The rod of a 40 mm air cylinder leaves through this piece, which seals the chamber and guides the rod. Heights are from the shoulder on which it rests in the barrel.

Above the shoulder the barrel's seat is 42 mm in diameter, sealed by a 38 x 2 O-ring. A circlip bears on the piece 6 mm up. Below the shoulder the bore is 40 mm, and a 3 mm air hole enters its wall between 0.7 and 3.7 mm down. The piston's bumper, 26 mm across, must stop 2.5 mm below the shoulder.

The rod is 16 mm. It runs in a bought bush, 16 x 18 x 8, and a seal for a 22 mm groove, 3 mm wide. The next part up starts at 10.5 mm and is centred here by its 24 mm socket, 3 mm deep.

At 10 bar the air pushes up with about 1,180 N. Yearly need: 400.

Everything here is round and has to share one axis, so it is turned from 6061-T6 bar. The pilot, seat, bush bore and both seal grooves are cut in one chucking, which keeps the rod in line with the part above.

The body is 41.9 mm across. Its O-ring groove has a 38.8 mm floor, which squeezes the 2 mm cord to 1.6 mm. Below the shoulder a 37 mm nose stops the bumper and leaves a 1.5 mm ring all round, so air from the side hole can spread.

The rod seal sits low, next to the pressure, and the bush above it, pressed in from the top. The rest of the bore is 16.4 mm, so only the bush and the seal touch the rod.

A 23.94 mm pilot surrounds the bush with about 3 mm of wall and stands 2.5 mm into the socket, clear of its floor.

The model, in build123d:

```python
"""Front cover. z = 0 is the lower face of the nose, 2.5 mm below the shoulder; SEAT_Z and CLIP_Z are heights from the barrel's lower end."""

from build123d import *

LEAD = 0.3
SEAT_D = 42
SEAT_Z = 38.5
CLIP_Z = 44.5
NOSE_D = 37
GROOVE_W = 3
GLAND_D, GLAND_NOSE, GLAND_H, GLAND_BORE = 41.9, 2.5, 15.5, 16.4
GLAND_TOP = GLAND_NOSE + CLIP_Z - SEAT_Z
RING_D, RING_W, RING_Z = 38.8, 2.7, 4.15  # groove for an O-ring 38 x 2
ROD_SEAL_D, ROD_SEAL_Z = 22, 2
BUSH_D, BUSH_L = 18, 8
PILOT_D = 24
PILOT_PLAY = 0.06
DOWN = Rot(180, 0, 0)
ON_FLOOR, HANGING = (Align.CENTER, Align.CENTER, Align.MIN), (Align.CENTER, Align.CENTER, Align.MAX)


def sunk(d, depth, lead=LEAD):
    """A hole with a lead-in at each current location."""
    Cylinder(d / 2, depth, align=HANGING, mode=Mode.SUBTRACT)
    Cone(d / 2, d / 2 + lead, lead, align=HANGING, mode=Mode.SUBTRACT)


def turned(*points):
    """A half section through (diameter, z) points, to revolve about z."""
    with BuildSketch(Plane.XZ) as section:
        with BuildLine():
            Polyline([(d / 2, z) for d, z in points], close=True)
        make_face()
    return section.sketch


pilot = PILOT_D - PILOT_PLAY
with BuildPart() as cover:
    revolve(turned((0, 0), (NOSE_D - 1, 0), (NOSE_D, 0.5), (NOSE_D, GLAND_NOSE), (GLAND_D - 0.6, GLAND_NOSE), (GLAND_D, GLAND_NOSE + LEAD), (GLAND_D, GLAND_TOP),
                   (pilot, GLAND_TOP), (pilot, GLAND_H - 0.5), (pilot - 1, GLAND_H), (0, GLAND_H)), Axis.Z)
    revolve(turned((RING_D, RING_Z), (SEAT_D, RING_Z), (SEAT_D, RING_Z + RING_W), (RING_D, RING_Z + RING_W)), Axis.Z, mode=Mode.SUBTRACT)
    with Locations(DOWN):
        sunk(GLAND_BORE, GLAND_H)
    with Locations((0, 0, GLAND_H)):
        sunk(BUSH_D, BUSH_L, 0.5)
    with Locations((0, 0, ROD_SEAL_Z)):
        Cylinder(ROD_SEAL_D / 2, GROOVE_W, align=ON_FLOOR, mode=Mode.SUBTRACT)

result = cover.part
```
